This cover closes the top of a watertight, gas-filled night viewer and carries its power and switch. Datum: x rearward from the body's middle, y across, z up from the optical axis.

- Body: flat rim 47 x 43 mm at z 20.5, under a rubber gasket 1 mm wide and 2 mm high; M2.5 threads at x −2, y ±18.1.
- On y 0, z 37: a switch (12.7 mm body, shoulder at x −26.3, M7 bush with flat) and an 18.9 mm battery sleeve entering from behind, flange at x 24. Each has a 1 mm O-ring. The sleeve's 13.4 mm square end, forward of x −4.3, must not turn.
- Facing forward, behind windows: a 6 mm laser at z 26; a 2.4 mm sensor at y −15, z 30.
- Board: x −15 to 16, 26 mm wide, top face z 23.8, screws at x −7.2, y ±8.8.
- M3 purge screw; tether screw at y 13.4, z 25.

IP67, −30 to +50 °C, 2,000 a year.

The cover has to seal and locate many parts, 2,000 times a year, so it is one injection moulding in PBT-GF30, which takes up little water. The underside is open and the walls have draft, so the main core pulls straight down. Two slides form the front holes and the rear bore.

The rim is 3.2 mm thick, with a gasket groove 1.5 mm wide and 1.6 mm deep. The groove passes inside the two screws, which therefore need no seals. The deck is 2 mm thick and the hump over the sleeve 1.4 mm. The hump flares at the rear to leave about 1.7 mm round the sleeve's O-ring.

A 2.2 mm bulkhead with a square hole keys the sleeve. The switch's O-ring lies in a recess 0.8 mm deep inside the front wall, squeezed 20 %, so the nut outside only clamps. Posts carry the board. A lug gives the purge screw 6 mm of thread.

CAD program (FreeCAD, mm):

```python
"""Housing."""

import FreeCAD as App
import Part
from FreeCAD import Vector
import math

DRAFT = 1
GLUE = 0.1
MOULDED = 0.2
BODY_D = 43
BOX_L = 47
RIM_Z = 20.5
CORNER = 1.5
WALL = 3.2
GROOVE_W = 1.5
GROOVE_DEPTH = 1.6
BAY_R = 3.1
CLEAR_D = 2.7
DECK_Z, BATTERY_Z, DECK_WALL, HUMP_WALL = 28, 37, 2, 1.4
HUMP_R, HUMP_X, HUMP_END_X, HOOP_R, HOOP_X = 11, -16.2, 21.5, 11.2, 13.3
THROAT_R, BOSS_R, BOSS_X, BOSS_END_X = 10.6, 11.9, 22.9, 24
BULKHEAD_X, BULKHEAD_T, NOSE_ROOM_R = -7, 2.2, 4.5
NOSE_R, NOSE_X, PLATE_R, PLATE_X, PLATE_FOOT_R = 8.2, -25, 7.7, -29.3, 5.3
BLISTER_R, BLISTER_Y, BLISTER_Z, BLISTER_X, BLISTER_TOP_X, BLISTER_FOOT_X = 3.2, -15, 31, -24.3, -20.7, -15.9
SCREW_X, SCREW_Y, NOTCH_W, NOTCH_Z = -2, 18.1, 6.5, 26.5
LASER_D = 6
LASER_Z = 26
LASER_WINDOW_D = 7
WINDOW_T = 0.8
SENSOR_D = 2.4
SENSOR_Z = 30
SENSOR_WINDOW_D = 3.5
PURGE_X = 9
PURGE_Y = 16.3
LUG_Z = 22
SWITCH_D = 12.7
SWITCH_X = -26.3
BUSH_THREAD = (7, 0.75)
BUSH_FLAT = 3.1
SLEEVE_D = 18.9
SLEEVE_FLOOR_X = -4.3
SQUARE, SQUARE_D, SLEEVE_SEAL_L = 13.4, 16, 1.5  # the sleeve's square end keys it in the bulkhead
TETHER_ANGLE = 42
TETHER_SCREW_R = 18
TETHER_LUG_W = 6.6
PILOT_D = 1.75  # for 2.2 mm tapping screws
BOARD_END_X = 16
BOARD_T = 1
BOARD_Z = 22.8
POST_D = 4.6
POSTS, PILOT_L, RESTS, REST_D = [(-7.2, 8.8), (-7.2, -8.8)], 6.2, [(13, 11.3), (13, -11.3)], 2.4


def sin(angle):
    return math.sin(math.radians(angle))


def cos(angle):
    return math.cos(math.radians(angle))


def tan(angle):
    return math.tan(math.radians(angle))


TETHER_Y, TETHER_Z = TETHER_SCREW_R * cos(TETHER_ANGLE), BATTERY_Z - TETHER_SCREW_R * sin(TETHER_ANGLE)


def line(start, end):
    return Part.LineSegment(start, end).toShape()


def arc(centre, start, end):
    """The shorter arc about centre from start to end."""
    middle = (start - centre) + (end - centre)
    middle.normalize()
    return Part.Arc(start, centre + middle * (start - centre).Length, end).toShape()


def rounded_rect(x, y, z, length, width, r):
    """The outline of a rectangle with rounded corners, centred on x, y."""
    a, b = length / 2, width / 2
    ends = [
        (a, b - r), (a - r, b), (r - a, b), (-a, b - r),
        (-a, r - b), (r - a, -b), (a - r, -b), (a, r - b),
    ]
    centres = [(a - r, b - r), (r - a, b - r), (r - a, r - b), (a - r, r - b)]
    p = [Vector(x + px, y + py, z) for px, py in ends]
    c = [Vector(x + cx, y + cy, z) for cx, cy in centres]
    edges = []
    for i in range(4):
        edges.append(arc(c[i], p[2 * i], p[2 * i + 1]))
        edges.append(line(p[2 * i + 1], p[(2 * i + 2) % 8]))
    return Part.Wire(edges)


def slot(x, y, z, length, d):
    """The outline of a slot along y, centred on x, y."""
    r, s = d / 2, (length - d) / 2
    a, b = Vector(x + r, y - s, z), Vector(x + r, y + s, z)
    c, d = Vector(x - r, y + s, z), Vector(x - r, y - s, z)
    return Part.Wire([
        line(a, b),
        Part.Arc(b, Vector(x, y + s + r, z), c).toShape(),
        line(c, d),
        Part.Arc(d, Vector(x, y - s - r, z), a).toShape(),
    ])


def across(points):
    """A prism across the whole housing, from its corners in x and z."""
    corners = [Vector(x, -BODY_D, z) for x, z in points]
    return Part.Face(Part.makePolygon(corners + corners[:1])).extrude(Vector(0, 2 * BODY_D, 0))


def rod(d, x0, x1, y=0, z=0, draft=0):
    """A cylinder along x; with draft it narrows from x0 to x1."""
    start, direction = Vector(x0, y, z), Vector(x1 - x0, 0, 0)
    length = abs(x1 - x0)
    if draft:
        return Part.makeCone(d / 2, d / 2 - length * tan(draft), length, start, direction)
    return Part.makeCylinder(d / 2, length, start, direction)


def arch(x, r, foot, y=0, z=BATTERY_Z):
    """A round-topped outline at x that stands on the height foot, with draft on its sides."""
    half = r / cos(DRAFT) + (z - foot) * tan(DRAFT)
    right = Vector(x, y + r * cos(DRAFT), z + r * sin(DRAFT))
    left = Vector(x, y - r * cos(DRAFT), z + r * sin(DRAFT))
    left_foot, right_foot = Vector(x, y - half, foot), Vector(x, y + half, foot)
    return Part.Wire([
        Part.Arc(right, Vector(x, y, z + r), left).toShape(),
        line(left, left_foot),
        line(left_foot, right_foot),
        line(right_foot, right),
    ])


def hump(r, x0, x1, foot, y=0, z=BATTERY_Z, lean=DRAFT):
    """An arch along x, with draft all round; lean is that of its rear end."""
    top = min(z + r + 1, foot + (x1 - x0 - 0.5) / tan(lean))
    side = across(
        [(x0, foot), (x1, foot), (x1 - (top - foot) * tan(lean), top), (x0 + (top - foot) * tan(DRAFT), top)]
    )
    return Part.Face(arch(x0, r, foot, y, z)).extrude(Vector(x1 - x0, 0, 0)).common(side)


def square(x, grow=0.0):
    """The section of the battery sleeve's end."""
    half = (SQUARE + grow) / 2
    circle = Part.makeCircle((SQUARE_D + grow) / 2, Vector(x, 0, BATTERY_Z), Vector(1, 0, 0))
    corners = [
        Vector(x, half * sy, BATTERY_Z + half * sz) for sy, sz in ((-1, -1), (1, -1), (1, 1), (-1, 1), (-1, -1))
    ]
    section = Part.Face(Part.Wire([circle])).common(Part.Face(Part.makePolygon(corners)))
    return section.Faces[0].OuterWire


def rim_line(grow, z=RIM_Z):
    """The line of the gasket, which passes inside the two housing screws, moved outward by grow."""
    x, y, r = (BOX_L - WALL) / 2, (BODY_D - WALL) / 2, 2.4
    # from a screw to the centre of the rounding beside its bay
    rise = y - r - SCREW_Y
    run = math.sqrt((BAY_R + r) ** 2 - rise**2)
    share = (BAY_R - grow) / (BAY_R + r)
    upper = [
        (x + grow, y - r),
        (x - r, y + grow),
        (SCREW_X + run, y + grow),
        (SCREW_X + run * share, SCREW_Y + rise * share),
        (SCREW_X - run * share, SCREW_Y + rise * share),
        (SCREW_X - run, y + grow),
        (r - x, y + grow),
        (-x - grow, y - r),
    ]
    upper_centres = [
        (x - r, y - r),
        (SCREW_X + run, y - r),
        (SCREW_X, SCREW_Y),
        (SCREW_X - run, y - r),
        (r - x, y - r),
    ]
    lower = [(px, -py) for px, py in reversed(upper)]
    lower_centres = [(cx, -cy) for cx, cy in reversed(upper_centres)]
    edges = []
    last = Vector(*lower[-1], z)
    for points, centres in ((upper, upper_centres), (lower, lower_centres)):
        p = [Vector(px, py, z) for px, py in points]
        c = [Vector(cx, cy, z) for cx, cy in centres]
        edges += [
            line(last, p[0]),
            arc(c[0], p[0], p[1]),
            line(p[1], p[2]),
            arc(c[1], p[2], p[3]),
            arc(c[2], p[3], p[4]),
            arc(c[3], p[4], p[5]),
            line(p[5], p[6]),
            arc(c[4], p[6], p[7]),
        ]
        last = p[7]
    return Part.Wire(edges)


def band(width, depth):
    outer, inner = [Part.Face(rim_line(grow)).extrude(Vector(0, 0, depth)) for grow in (width / 2, -width / 2)]
    return outer.cut(inner)


def housing_moulding():
    """The battery housing as it leaves the mould."""
    ceiling, half = DECK_Z - DECK_WALL, BOX_L / 2
    slope = math.degrees(math.atan2(BLISTER_FOOT_X - BLISTER_TOP_X, BLISTER_Z + BLISTER_R - DECK_Z))
    blister_end_x = BLISTER_FOOT_X + DECK_WALL * tan(slope)

    barrel = hump(HUMP_R, HUMP_X, HUMP_END_X, ceiling)
    barrel = barrel.makeFillet(1.2, [e for e in barrel.Edges if e.BoundBox.ZLength > 1])
    hoop = hump(HOOP_R, HOOP_X, HUMP_END_X - 1.5, ceiling)

    # flares to take the sleeve's O-ring
    flare = [arch(x, r, ceiling + 0.5) for r, x in ((THROAT_R, HUMP_END_X - 1), (BOSS_R + 0.1, BOSS_X))]
    boss = Part.makeLoft(flare, True, True).fuse(rod(2 * BOSS_R, BOSS_X, BOSS_END_X, z=BATTERY_Z))

    blister = hump(BLISTER_R, BLISTER_X, blister_end_x, ceiling, BLISTER_Y, BLISTER_Z, slope)
    blister = blister.makeFillet(0.6, [e for e in blister.Edges if e.BoundBox.ZLength > 0.5])

    lean = math.degrees(math.asin((PLATE_R - PLATE_FOOT_R) / (BATTERY_Z - LASER_Z)))
    outlines = []
    for x in (1 - half, PLATE_X):
        slim = (1 - half - x) * tan(DRAFT)
        top, foot = PLATE_R - slim, PLATE_FOOT_R - slim
        right = Vector(x, top * cos(lean), BATTERY_Z - top * sin(lean))
        left = Vector(x, -top * cos(lean), BATTERY_Z - top * sin(lean))
        left_foot = Vector(x, -foot * cos(lean), LASER_Z - foot * sin(lean))
        right_foot = Vector(x, foot * cos(lean), LASER_Z - foot * sin(lean))
        outlines.append(
            Part.Wire([
                Part.Arc(right, Vector(x, 0, BATTERY_Z + top), left).toShape(),
                line(left, left_foot),
                Part.Arc(left_foot, Vector(x, 0, LASER_Z - foot), right_foot).toShape(),
                line(right_foot, right),
            ])
        )
    plate = Part.makeLoft(outlines, True, True)
    plate = plate.makeFillet(0.8, min(plate.Faces, key=lambda f: f.CenterOfMass.x).Edges)

    # lugs for the purge screw and the tether's screw
    lug_h = ceiling - LUG_Z + 1
    spread = 2 * lug_h * tan(DRAFT)
    purge_lug = Part.makeLoft(
        [
            slot(PURGE_X, PURGE_Y + 3, LUG_Z, 12, 6),
            slot(PURGE_X, PURGE_Y + 3, LUG_Z + lug_h, 12 + spread, 6 + spread),
        ],
        True,
        True,
    )
    tether_lug_l = 2 * (half - BOARD_END_X - 0.5)
    tether_lug = Part.makeLoft(
        [
            rounded_rect(half, TETHER_Y, LUG_Z, tether_lug_l, TETHER_LUG_W, 1),
            rounded_rect(
                half, TETHER_Y, LUG_Z + lug_h, tether_lug_l + spread, TETHER_LUG_W + spread, 1 + spread / 2
            ),
        ],
        True,
        True,
    )
    bulkhead_h = 2 * HUMP_R
    widening = bulkhead_h * tan(DRAFT * 0.6)
    bulkhead = across([
        (BULKHEAD_X, ceiling),
        (BULKHEAD_X + BULKHEAD_T, ceiling),
        (BULKHEAD_X + BULKHEAD_T + widening, ceiling + bulkhead_h),
        (BULKHEAD_X - widening, ceiling + bulkhead_h),
    ])
    room = (
        Part.makeLoft(
            [rim_line(-WALL / 2), rim_line(-WALL / 2 - (ceiling - RIM_Z) * tan(DRAFT), ceiling)], True, True
        )
        .cut(purge_lug)
        .cut(tether_lug)
        .fuse(hump(HUMP_R - HUMP_WALL, HUMP_X + HUMP_WALL, HUMP_END_X - DECK_WALL, ceiling))
        .fuse(hump(NOSE_ROOM_R, WALL - half + 0.2, 0, ceiling))
        .fuse(hump(BLISTER_R - HUMP_WALL, WALL - half + 0.2, blister_end_x - HUMP_WALL, ceiling, BLISTER_Y, BLISTER_Z, slope))
        .cut(bulkhead)
        .removeSplitter()
    )
    for places, d, height in ((POSTS, POST_D, 2 * HUMP_R), (RESTS, REST_D, WALL)):  # carry the board
        for x, y in places:
            room = room.cut(
                Part.makeCone(d / 2, d / 2 + height * tan(DRAFT * 0.6), height, Vector(x, y, BOARD_Z + BOARD_T))
            )

    slim = (DECK_Z - RIM_Z) * tan(DRAFT)
    housing = Part.makeLoft(
        [
            rounded_rect(0, 0, RIM_Z, BOX_L, BODY_D, CORNER),
            rounded_rect(0, 0, DECK_Z, BOX_L - 2 * slim, BODY_D - 2 * slim, CORNER - slim),
        ],
        True,
        True,
    )
    housing = housing.makeFillet(1.2, max(housing.Faces, key=lambda f: f.CenterOfMass.z).Edges)
    for part in (barrel, hoop, boss, blister, plate, hump(NOSE_R, NOSE_X, 0, ceiling)):
        housing = housing.fuse(part)
    housing = housing.cut(room)

    for x, y in POSTS:
        housing = housing.cut(Part.makeCylinder(PILOT_D / 2, PILOT_L, Vector(x, y, BOARD_Z + BOARD_T)))
    housing = housing.cut(band(GROOVE_W, GROOVE_DEPTH))

    for y in (SCREW_Y, -SCREW_Y):
        housing = housing.cut(
            Part.makeCone(CLEAR_D / 2 + 0.1, CLEAR_D / 2, NOTCH_Z - RIM_Z, Vector(SCREW_X, y, RIM_Z))
        )
    for y in (SCREW_Y + 3, -SCREW_Y - 3):
        notch = Part.Face(slot(SCREW_X, y, NOTCH_Z, 5 + NOTCH_W, NOTCH_W)).extrude(Vector(0, 0, DECK_WALL))
        housing = housing.cut(notch)
    for core in front_cores() + rear_cores():
        housing = housing.cut(core)
    return housing


def front_cores():
    """The holes for the switch's bush, the laser, the sensor and their windows."""
    bush_end_x = SWITCH_X - 0.8
    flat = Part.makeBox(
        bush_end_x - PLATE_X, SWITCH_D, 1, Vector(PLATE_X, -SWITCH_D / 2, BATTERY_Z + BUSH_FLAT + 0.1)
    )
    bush = rod(BUSH_THREAD[0] + 0.2, PLATE_X, bush_end_x, z=BATTERY_Z).cut(flat)
    inside = WALL + 0.5 - BOX_L / 2
    return [
        bush,
        rod(LASER_WINDOW_D + MOULDED, PLATE_X, PLATE_X + WINDOW_T, z=LASER_Z),
        rod(LASER_D + 2 * MOULDED, PLATE_X, inside, z=LASER_Z, draft=DRAFT / 2),
        rod(SENSOR_WINDOW_D + MOULDED, BLISTER_X, BLISTER_X + WINDOW_T + 0.2, BLISTER_Y, SENSOR_Z),
        rod(SENSOR_D + MOULDED, BLISTER_X, inside, BLISTER_Y, SENSOR_Z),
    ]


def rear_cores():
    """The seats of the switch and the battery sleeve with their O-rings, and the tether's pilot hole."""
    key_x = BULKHEAD_X - WALL
    key_l = SLEEVE_FLOOR_X - key_x
    key = Part.makeLoft(
        [square(key_x, GLUE), square(SLEEVE_FLOOR_X, GLUE + 2 * key_l * tan(DRAFT * 0.6))], True, True
    )
    return [
        rod(SWITCH_D + 0.6, key_x, SWITCH_X, z=BATTERY_Z, draft=DRAFT * 0.6),
        rod(BUSH_THREAD[0] + 2.6, SWITCH_X, SWITCH_X - 0.8, z=BATTERY_Z),
        key,
        rod(SLEEVE_D + 1.25 * MOULDED, BOSS_END_X, HUMP_END_X - DECK_WALL - 0.6, z=BATTERY_Z, draft=DRAFT / 2),
        rod(SLEEVE_D + 1.55, BOSS_END_X, BOSS_END_X - SLEEVE_SEAL_L, z=BATTERY_Z),
        rod(PILOT_D, BOX_L / 2, BOX_L / 2 - 5.8, TETHER_Y, TETHER_Z),
    ]


# M3 purge port
purge_port = Part.makeCylinder(1.5, DECK_Z - RIM_Z, Vector(PURGE_X, PURGE_Y, RIM_Z))

result = housing_moulding().cut(purge_port).removeSplitter()
Part.show(result)
```
